This panel holds the power and cycle controls of a laboratory analyzer. It sits behind a window of 151 x 173 mm, and all dimensions run from the window's centre.

It must carry:
- a start and a stop button, side by side: 19 mm square snap-in bodies with 24 mm frames, whose catches grip 2 mm sheet
- a mains rocker, snap-in, 17 x 30 mm, well away from those two
- a cycle-time control with a 9.5 mm threaded bush and a 30 mm knob that turns 300°, to be read in 20 divisions
- a toggle switch with a 6 mm bush
- an M4 stud on its back for the protective earth, since the rocker switches 115 V mains

Four M3 screws at ±79.5 and ±70 mm hold it from behind. The space there is 169 x 188 mm. The marks must survive years of wiping with solvent. We need 25 a year.

The snap-in catches settle the thickness: 2 mm. I take 5052 aluminium sheet, laser-cut to 168 x 186 mm, so it fits the space behind the window and overlaps the opening by at least 6 mm all round.

Start and stop sit low on the left, 31 mm apart, which leaves 7 mm between their frames. The mains rocker is at the top, 103 mm higher, so a hand going for stop doesn't find it. The toggle shares that upper row.

The cycle-time knob is level with the buttons. Its scale has 21 strokes over 300°, from 20 to 28 mm radius, so they start 5 mm outside the knob's skirt and stay visible. They are engraved 0.3 mm wide and deep, because printed marks would wipe off with solvent. The bush holes are 9.7 and 6.2 mm, 0.2 mm over the threads.

The model is the bare sheet and lacks the earth stud, so as drawn the panel could become live if a mains wire came loose. Before it is fitted, an M4 x 12 aluminium stud must be welded to its back, 66 mm right of the centre and 5 mm above it as seen from the front. The seat round the stud stays free of paint, and the earth lead is connected there before the mains.

The model, in CadQuery:

```python
"""Power panel."""

import cadquery as cq

CLEAR = {3: 3.4, 3.5: 4, 4: 4.5, 4.8: 5.5, 5: 5.5, 6: 6.6, 8: 9}
PANEL_W, PANEL_H, PANEL_T = 168, 186, 2
PANEL_SCREWS = [(x, y) for x in (-79.5, 79.5) for y in (-70, 70)]
ROW_LOW = -48
BUTTON_HOLE = 19
ROCKER_HOLE = (17, 30)
POT_HOLE = 9.7
SWITCH_HOLE = 6.2
POWER_BUTTONS, POWER_DIAL, POWER_ROCKER, POWER_TOGGLE = [(-51, ROW_LOW), (-20, ROW_LOW)], (35, ROW_LOW), (-31, 55), (35, 55)
DIAL_SCALE = (20, 28, 21, 300)


def windows(w, h, r, points):
    return cq.Workplane("XY").pushPoints(points).rect(w, h).extrude(PANEL_T).edges("|Z").fillet(r)


def ticks(centre, scale):
    """The engraved strokes of a dial, each from its inner to its outer end."""
    r0, r1, count, sweep = scale
    return (
        cq.Workplane("XY", origin=(*centre, PANEL_T))
        .polarArray((r0 + r1) / 2, 90 - sweep / 2, sweep, count)
        .rect(r1 - r0, 0.3)
        .extrude(-0.3)
    )


result = (
    cq.Workplane("XY")
    .box(PANEL_W, PANEL_H, PANEL_T, centered=(True, True, False))
    .edges("|Z")
    .fillet(2)
    .faces(">Z")
    .workplane(origin=(0, 0, PANEL_T))
    .pushPoints(PANEL_SCREWS)
    .hole(CLEAR[3])
    .pushPoints([POWER_DIAL])
    .hole(POT_HOLE)
    .pushPoints([POWER_TOGGLE])
    .hole(SWITCH_HOLE)
    .cut(windows(BUTTON_HOLE, BUTTON_HOLE, 0.5, POWER_BUTTONS))
    .cut(windows(*ROCKER_HOLE, 0.5, [POWER_ROCKER]))
    .cut(ticks(POWER_DIAL, DIAL_SCALE))
)
```
